This ring locks the inner parts of a tube fitting in their plastic housing, and guides the release sleeve. Nothing may need a tool to fit. Datum: the outer face of the claw ring it presses on, 10.3 to 11.2 mm in diameter; plus is outward.

The acetal housing is 16 mm across, has an 11.45 mm bore and ends at 3.3 mm. A groove 0.25 mm deep has its full depth up to 1.4 mm, then closes at 45 degrees.

The release sleeve has an 8.0 mm barrel with an 8.6 mm barb. Pulled out, the barb's back is at 1.2 mm and must be stopped there. The sleeve's flange, 11.6 mm across, is then at 4.4 mm. It must travel 0.6 mm inward and stop. The sleeve is snapped in from outside.

Air and a pull on the tube push the ring outward with up to 110 N. Output is 20,000 a year, for indoor use where the ring can be seen.

A thin ring with a sharp barb, under steady load, is better in metal than in plastic. Free-cutting brass is turned in one chucking and nickel plated, since it shows.

Outside it is 11.5 mm across, a light press in the housing. The barb stands 0.25 mm proud. A ramp 0.8 mm long eases it in, and a 45 degree back fits the groove. It bears on π × 11.5 × 0.25 = 9 mm², so 110 N puts 12 MPa on the acetal.

As drawn, the ring can't be fitted without a tool, which the brief asks for. Its barb, 12 mm across, must stretch the 11.45 mm bore by 4.8 %, and the acetal then pulls back with about 50 MPa. If only 1 mm of the 2.3 mm wall's length is stretched, that is 2π × 50 × 2.3 × 1 = 720 N all round, or 400 N along the ramp with friction of 0.2. A thumb gives about 100 N. A lower barb is no way out: at 0.05 mm, 110 N would put 61 MPa on the acetal. A slit is none either: to close by 0.55 mm, the brass is strained by 0.8 × 0.28 / 4.9² = 0.9 %, but it yields at about 0.3 %, so the barb would not spring back fully into the groove. A slit ring of acetal would, but 110 N on the groove's 45 degrees would then close it on the release sleeve, which must slide. No cure is found within the brief, so the lead engineer must choose: an arbor press of 2 kN, to which the buyer must agree before the ring is made, or a housing that locks the ring in another way.

The bore is 8.2 mm, which leaves the sleeve's barrel 0.1 mm all round. From the inner end to 1.2 mm it widens to 9 mm. The step between catches the sleeve's barb by 0.2 mm a side.

The ring is 3.8 mm long. Its front face therefore meets the sleeve's flange after 0.6 mm. A 0.2 mm chamfer at the front leads the sleeve's barb in.

The sleeve can't be snapped in by thumb either. It is a closed acetal tube with a 6.25 mm bore, and its 8.6 mm barb must shrink by 4.7 % to pass the ring. If only 1 mm of its 0.9 mm wall's length is squeezed, that is 2π × 50 × 0.9 × 1 = 280 N all round, or 130 N along its 13 degree ramp with friction of 0.2. It needs the arbor press too, even if another housing locks this ring, and the buyer must agree to that as well.

CAD program (CadQuery, mm):

```python
"""Collar. z points outward; the brief's datum, the claw ring's outer face, is at z = 2.7."""

import cadquery as cq

BREAK = 0.2  # chamfer on turned edges
SLEEVE_FRONT = 8.5
SLEEVE_T = 1.4
RELEASE = 0.6
COLLAR_D = 11.5
COLLAR_BORE = 8.2
COLLAR_RECESS = 9
COLLAR_BARB, COLLAR_BARB_AT = 0.25, 4.1
CLAW_AT = 2.6
BARB_AT = 3.9
RING_D = 11.2
CLAW_T = 0.1
COLLAR_BACK, COLLAR_FRONT = CLAW_AT + CLAW_T, SLEEVE_FRONT - SLEEVE_T - RELEASE


def turned(*points):
    """The solid of an outline of (radius, z) points about the z axis."""
    return cq.Workplane("XZ").polyline(points).close().revolve(360, (0, 0, 0), (0, 1, 0))


def collar_barb(d):
    """The barb's outline on a seat of diameter d: a long ramp, a land and a back of 45 degrees."""
    r = d / 2
    return [(r, COLLAR_BARB_AT - 1), (r + COLLAR_BARB, COLLAR_BARB_AT - 0.2), (r + COLLAR_BARB, COLLAR_BARB_AT), (r, COLLAR_BARB_AT + COLLAR_BARB)]


r, bore, recess = COLLAR_D / 2, COLLAR_BORE / 2, COLLAR_RECESS / 2
collar = (
    turned((recess, COLLAR_BACK), (RING_D / 2, COLLAR_BACK), *collar_barb(COLLAR_D), (r, COLLAR_FRONT),
           (bore, COLLAR_FRONT), (bore, BARB_AT), (recess, BARB_AT))
    .faces(">Z").edges().chamfer(BREAK)
)

result = collar
```
